This bracket hangs a row of road rollers on the side of a tracked robot's hull. The rollers' axles run in two upright rails, and the robot's weight comes up through them.

Take the hull wall's outer face as y = 0 (outward positive), the rails' top edges as z = 0, and the middle of the bolt pattern as x = 0. The wall has four M6 threads at x = ±9.5, z = 17 and 36. The rails are 8 mm thick, centred at y = 33 and 62. Each has two M4 threads in its top edge at x = ±12, on an ear 46 mm long.

For a landing on one bracket, take 960 N upward at y = 47.5: half of a 65 kg robot, times three. Mud and water get everywhere. We need 60 a year of this hand.

The load sits 47.5 mm out from the wall, so bending of the foot decides the shape. The bracket is an angle, milled from a 6061 block and anodised: a wall leg 8 mm thick and 47 high, and a foot 6 mm thick reaching 67 mm out to cover both rails. It is 42 mm long, just inside the ears.

At the leg's face the foot alone would see 960 × 39.5 / (42 × 6² / 6) = 150 MPa, against a yield of about 276. A 4 mm gusset at one end stiffens it further. The other end stays open, so a cutter clears the whole inside from there and a driver reaches the screws.

The inner corner has a 5.5 mm radius. It ends at z = 11.5, just under the lower M6 heads, which reach down to 12. Holes are 6.6 mm in the leg and 4.5 mm in the foot.

The part in build123d (millimetres):

```python
"""Bracket A. y = 0 lies on the wall and z = 0 on the rails; the gusset is at -x."""

from build123d import *

CLEAR = {3: 3.4, 4: 4.5, 5: 5.5, 6: 6.6, 8: 9}
DOWN = (Align.CENTER, Align.CENTER, Align.MAX)
SIDES = (-1, 1)  # inner rail, outer rail


def grid(xs, ys):
    return [(x, y) for x in xs for y in ys]


HULL_IN = 132
WALL_T = 8
HULL_OUT = HULL_IN + WALL_T
RING_T = 3
TRACK_W = 80
TRACK_PLAY = 1
PULLEY_Y = 144
TRACK_Y = PULLEY_Y + RING_T + (TRACK_W + TRACK_PLAY) / 2
RAIL_T = 8
RAIL_GAP = 21
EAR_SCREWS = (-12, 12)
BRACKET_X, BRACKET_T, FOOT_T, GUSSET_T, BRACKET_H, BRACKET_OUT, GUSSET_OUT = (-22, 20), 8, 6, 4, 47, 67, 38
BRACKET_BOLTS = grid((-9.5, 9.5), (17, 36))
FOOT_SCREWS = grid(EAR_SCREWS, [TRACK_Y - HULL_OUT + s * (RAIL_GAP + RAIL_T) / 2 for s in SIDES])


def holes(points, diameter, top=0, depth=None, plane=Plane.XY):
    """Plain holes, through or down from a face."""
    with Locations(plane), Locations(*[(x, y, top) for x, y in points]):
        if depth:
            Cylinder(diameter / 2, depth, align=DOWN, mode=Mode.SUBTRACT)
        else:
            Hole(diameter / 2)


GUSSET_LINE = [(0, 0), (BRACKET_OUT, 0), (BRACKET_OUT, FOOT_T + 2), (GUSSET_OUT, BRACKET_H), (0, BRACKET_H)]
BRACKET_FILLET = 5.5

with BuildPart() as part:
    with BuildSketch(Plane.YZ.offset(BRACKET_X[0])):
        Polygon(*GUSSET_LINE, align=None)
    extrude(amount=BRACKET_X[1] - BRACKET_X[0])
    with BuildSketch(Plane.YZ.offset(BRACKET_X[0] + GUSSET_T)):
        with Locations((BRACKET_T, FOOT_T)):
            RectangleRounded(2 * BRACKET_OUT, 2 * BRACKET_H, BRACKET_FILLET, align=Align.MIN)
    extrude(amount=BRACKET_X[1] - BRACKET_X[0], mode=Mode.SUBTRACT)
    holes(BRACKET_BOLTS, CLEAR[6], plane=Plane.XZ)
    holes(FOOT_SCREWS, CLEAR[4])

result = part.part
```
